- Closes the right side of a pallet stacker's chassis, beside the battery well, and ties the bulkheads into a box.
- Datum: the floor for heights, the steering axis for lengths (forward positive).
- Two 8 mm bulkheads end on its inner face, at 170 to 178 and 404 to 412. Both stand from 40 to 820 high.
- The battery floor meets it between them, at 368 to 376 high. A castor shelf meets it behind the rear bulkhead, at 160 to 175 high.
- The rear skirt ends at 92 and is 275 high. A bumper ledge meets the outer face at 80 to 85 high. The battery lid comes down to 821.5.
- A crane hook must catch it near the top and may carry half of the 790 kg truck, 3.9 kN. The batteries, with their handles, reach up to 676.
- Indoor use; 300 a year.

The plate has to close a box and take a hook, so a flat blank does the job. It is laser-cut from 8 mm S355, the same thickness as the bulkheads, and welded to them.

It runs from 92 to 412 in length, from the skirt's end to the front bulkhead's face, and from 40 to 820 in height, level with both bulkheads. That makes it 320 x 780 mm, with 2 mm corner radii.

The hook gets a slot 14 wide and 44 high with 5 mm corners. It starts 5 mm ahead of the rear bulkhead, so the pull passes almost straight into that weld, and it lies well above the batteries. Above the slot 23 mm of plate is left. The hook's 3.9 kN shears two sections of 23 x 8 mm there, which is 11 MPa. No other openings are needed on this side.

The model, in build123d:

```python
"""Right side plate, drawn lying flat: x runs forward from the steering axis, y up from the floor, and z outward from the inner face."""

from build123d import *

CUT = Mode.SUBTRACT
PLATE = 8
BODY_FRONT = 412
BODY_BOTTOM = 40
SIDE_REAR, SIDE_TOP = 92, 820


def block(x, y, z, r=0, mode=Mode.ADD):
    """A box with upright corners of radius r; each size is (from, to), or a width about 0."""
    (x0, x1), (y0, y1), (z0, z1) = (sorted(v) if isinstance(v, tuple) else (-v / 2, v / 2) for v in (x, y, z))
    with BuildSketch(Plane.XY.offset(z0)) as base:
        with Locations(((x0 + x1) / 2, (y0 + y1) / 2)):
            RectangleRounded(x1 - x0, y1 - y0, r) if r else Rectangle(x1 - x0, y1 - y0)
    extrude(base.sketch, z1 - z0, mode=mode)


with BuildPart() as plate:
    block((SIDE_REAR, BODY_FRONT), (BODY_BOTTOM, SIDE_TOP), (0, PLATE), 2)
    block((183, 197), (753, 797), (0, PLATE), 5, CUT)  # for a lifting hook

result = plate.part
```
